- Foot of a welded pedestal that carries a robot arm on a vehicle's deck.
- Datum: the arm's vertical axis; x across, y toward the vehicle's back.
- Below: a flat deck with four M10 bolts at x ±108, y ±100 mm, tightened from above.
- Above: four 40 mm square tube posts, welded on at x ±150, y ±112 mm.
- A cable way of 70 mm comes up at x 0, y +78 mm and must stay open.
- A small computer sits on the part, centred at y -37 mm; its feet take four M4 screws at x ±83 mm and 40 mm either side of its centre.
- Room: x ±270, y -200 to +170 mm.
- Load: 430 N m of tilting from the arm at its peak, any direction.
- Indoors. One per vehicle, 150 a year.

Tilting loads pass from each post to the bolt beside it, so the plate bends over that short distance. In the worst, diagonal direction 430 N m puts 430 / 4 x √(1 / 0.15² + 1 / 0.112²) = 1.2 kN on one post. Post and bolt stand 44 mm apart, which makes 53 N m. Over a strip twice the post's width, 8 mm of plate sees about 62 MPa. S235 carries that easily and welds well to the tubes.

The outline is 356 x 280 mm: 8 mm beyond the posts all round, for the weld. Laser cutting makes it together with the four 11 mm bolt holes, the 70 mm cable way and an opening of 130 x 100 mm under the computer, which takes out 0.8 kg. The four M4 threads are drilled and tapped in a jig; 8 mm gives them ample depth.

The part in build123d (millimetres):

```python
"""Pedestal base."""

from collections import namedtuple
from math import radians, tan
from build123d import *

ARM_Y = -158
PEDESTAL_BOLTS = [(x, ARM_Y + y) for x in (-108, 108) for y in (-100, 100)]
CABLE_WAY = (0, -80)
CABLE_WAY_D = 70
COMPUTER, COMPUTER_Y = (150, 120, 55), -195
POST = 40
POST_X = 150
POST_Y = 112
PEDESTAL_BASE_T = 8
PITCH = {2.5: 0.45, 3: 0.5, 4: 0.7, 5: 0.8, 6: 1, 8: 1.25, 10: 1.5, 12: 1.75}
TAP_DRILL = {2.5: 2.05, 3: 2.5, 4: 3.3, 5: 4.2, 6: 5, 8: 6.8, 10: 8.5, 12: 10.2}
CLEAR = {2.5: 2.9, 3: 3.4, 4: 4.5, 5: 5.5, 6: 6.6, 8: 9, 10: 11}
Bore = namedtuple("Bore", "at d depth kind sink fine", defaults=("drill", 0, 0))


def thread_of(bore):
    """Pitch and tap drill."""
    return (bore.fine, round(bore.d - bore.fine + 0.01, 1)) if bore.fine else (PITCH[bore.d], TAP_DRILL[bore.d])


def grid_of(dx, dy, z=0):
    return [Pos(x * dx / 2, y * dy / 2, z) for x in (-1, 1) for y in (-1, 1)]


def section(points, plane=Plane.XZ):
    """A closed outline. A third number at a corner is a chamfer, or if negative a radius."""
    with BuildSketch() as outline:
        Polygon(*[p[:2] for p in points], align=None)
        for u, v, size in (p for p in points if len(p) == 3):
            corner = outline.vertices().sort_by_distance((u, v, 0))[0]
            chamfer(corner, size) if size > 0 else fillet(corner, -size)
    return plane * outline.sketch


def bore_room(bore):
    """The room that a hole takes, with the drill's point."""
    r, depth = bore.d / 2, bore.depth
    points = [(0, 0.2), (bore.sink / 2 + 0.2, 0.2), (r, r - bore.sink / 2)] if bore.sink else [(0, 0), (r, 0)]
    points.append((r, -depth))
    if bore.kind == "tap":
        pitch, core = thread_of(bore)
        r, depth = core / 2, depth + 2 * pitch
        points += [(r, -bore.depth), (r, -depth)]
    points.append((0, -depth - (0 if bore.kind == "flat" else r * tan(radians(31)))))
    return Solid.revolve(section(points).face(), 360, Axis.Z).moved(bore.at)


def drill(bores):
    add([bore_room(bore) for bore in bores], mode=Mode.SUBTRACT)


def computer_screw_places(z):
    return grid_of(COMPUTER[0] + 16, COMPUTER[1] - 40, z)


def pedestal_outline(margin):
    return RectangleRounded(2 * POST_X + POST + 2 * margin, 2 * POST_Y + POST + 2 * margin, 10)


def pedestal_base_blank():
    with BuildPart() as part:
        with BuildSketch():
            pedestal_outline(8)
            with Locations(*[(x, y - ARM_Y) for x, y in PEDESTAL_BOLTS]):
                Circle(CLEAR[10] / 2, mode=Mode.SUBTRACT)
            with Locations((CABLE_WAY[0], CABLE_WAY[1] - ARM_Y)):
                Circle(CABLE_WAY_D / 2, mode=Mode.SUBTRACT)
            with Locations((0, COMPUTER_Y - ARM_Y)):
                RectangleRounded(COMPUTER[0] - 20, COMPUTER[1] - 20, 15, mode=Mode.SUBTRACT)
        extrude(amount=PEDESTAL_BASE_T)
    return part.part


def pedestal_base_bores():
    return [Bore(Pos(0, COMPUTER_Y - ARM_Y, 0) * at, 4, PEDESTAL_BASE_T + 2, "tap") for at in computer_screw_places(PEDESTAL_BASE_T)]


with BuildPart() as part:
    add(pedestal_base_blank())
    drill(pedestal_base_bores())

result = part.part
```
